This is the fixed internal gear of a two-stage planetary drive for a robot's leg. Both stages run in it.

- Teeth: module 0.8, 76 teeth, pressure angle 20 degrees. Planets have 28 teeth and run 19.2 mm off the axis.
- From its front face (z = 0), the output stage's planets occupy z = 2.5 to 12.5 and the first stage's z = 17.4 to 23.4.
- Housing: aluminium, bore 68 mm, 21.8 mm long from the front face.
- The front face clamps the outer ring of a bearing, 66 mm outside and 58 mm inside. A thrust plate presses on the rear face.
- Peak torque to pass into the housing: 140 N m. Peak force at each output-stage tooth contact: 1.3 kN.
- The meshes bear 0.08 mm of radial error in all.
- Greased for life, with reversing load.
- 4,000 a year.

One ring for both stages saves a joint, and lets a single broach cut all the teeth straight through. The blank is turned from 42CrMo4 tube: tough, and still fit for broaching. Its length of 23.6 mm covers both planets with 0.2 mm to spare at the rear.

A press fit on a thin ring can't be trusted with 140 N m, which is 4.1 kN at the outside. A knurl set in retaining compound carries it. A knurl centres poorly, though, and the meshes allow only 0.08 mm. So the first 6 mm are a plain land with 0.01 mm of interference, which reaches over the front of the heavily loaded output stage and centres the ring before the knurl enters. Behind it the outside grows to 68.03 mm.

The knurl's bite alone wouldn't hold the torque: it is at most 0.015 mm deep, and the aluminium, which grows faster than steel, lets go of it some 40 degrees above room temperature. So the knurl is a straight one of 0.5 mm pitch with its crests on 68.03 mm, and the ring is pressed in with retaining compound on it. The land stays dry and goes in first, which keeps the compound away from the bearing; what is squeezed out at the rear is wiped off before the planets go in. 14.8 mm of the knurl lie in the bore; if the compound holds on only half of that surface, 4.1 kN shears it with 2.6 MPa, which it bears several times over. The model below shows the knurl smooth, at the diameter of its crests, and names its pitch and the compound in a comment.

The tooth roots lie on 62.8 mm, so 2.6 mm of wall remains under the land, and some 2.4 mm under the knurl's grooves, which are up to 0.25 mm deep; the housing backs it. Tooth gaps are widened by 0.03 mm for backlash. Both ends have 0.5 mm chamfers outside.

The model, in CadQuery:

```python
"""Leg ring gear."""

import math
import cadquery as cq

PRESS = 0.03  # interference of pressed pieces
PRESSURE_ANGLE, BACKLASH = 20, 0.03  # mm taken off each wheel's teeth: a mesh bears 0.08 of radial error
RING_LAND = (6, 0.01)  # length and interference of the plain land that centres the ring gear round the slow planets
GEAR_GAP, THRUST_T = 0.2, 0.3  # end play of carriers and planets; the hard plates between them and the aluminium

module = 0.8
planet_teeth, ring_teeth = 28, 76
bearing = (50, 66, 8)  # crossed rollers: bore, outside, width
bearing_z = 5
carrier_z = 15  # rear face of the output carrier
widths = (10, 4.5, 6)  # slow planets, first carrier, fast planets
ring_d = 68

slow_z = carrier_z + THRUST_T + GEAR_GAP
middle_z = slow_z + widths[0] + GEAR_GAP
fast_z = middle_z + widths[1] + GEAR_GAP
ring_z = bearing_z + bearing[2]
ring_end = fast_z + widths[2] + GEAR_GAP
length = ring_end - ring_z


def polar(radius, angle):
    return radius * math.cos(math.radians(angle)), radius * math.sin(math.radians(angle))


def ring_blank():
    tips, (land, tight), edge = module * (ring_teeth - 1.8) / 2, RING_LAND, 0.5
    land_r, press_r = (ring_d + tight) / 2, (ring_d + PRESS) / 2
    return (
        cq.Workplane("XZ")
        .polyline([
            (tips, 0),
            (land_r - edge, 0),
            (land_r, edge),
            (land_r, land),
            (press_r, land + 1),
            (press_r, length - edge),
            (press_r - edge, length),
            (tips, length),
        ])
        .close()
        .revolve(360, (0, 0, 0), (0, 1, 0))
    )


def ring_gaps(tip=1.25, root=1.1):
    """The involute wheel that fills the ring's tooth gaps; tip and root in modules."""
    pitch, angle = module * ring_teeth / 2, math.radians(PRESSURE_ANGLE)
    base, top, bottom = pitch * math.cos(angle), pitch + tip * module, pitch - root * module
    middle = 0.6 * bottom + 0.4 * top
    clock = (planet_teeth + 1) % 2 * 180 / ring_teeth

    def at(r, side, tooth):
        slope = math.acos(base / r)
        half = (math.pi / 2 + BACKLASH / module) / ring_teeth + math.tan(angle) - angle - math.tan(slope) + slope
        return polar(r, clock + tooth * 360 / ring_teeth + side * math.degrees(half))

    outline = cq.Workplane("XY").moveTo(*at(bottom, -1, 0))
    for k in range(ring_teeth):
        if k:
            outline = outline.lineTo(*at(bottom, -1, k))
        outline = (
            outline.threePointArc(at(middle, -1, k), at(top, -1, k))
            .lineTo(*at(top, 1, k))
            .threePointArc(at(middle, 1, k), at(bottom, 1, k))
        )
    return outline.close().extrude(length)


# the knurl behind the land, which carries its torque, is drawn smooth on its crests: straight, 0.5 mm pitch, set in retaining compound
ring = ring_blank().cut(ring_gaps())

result = ring
```
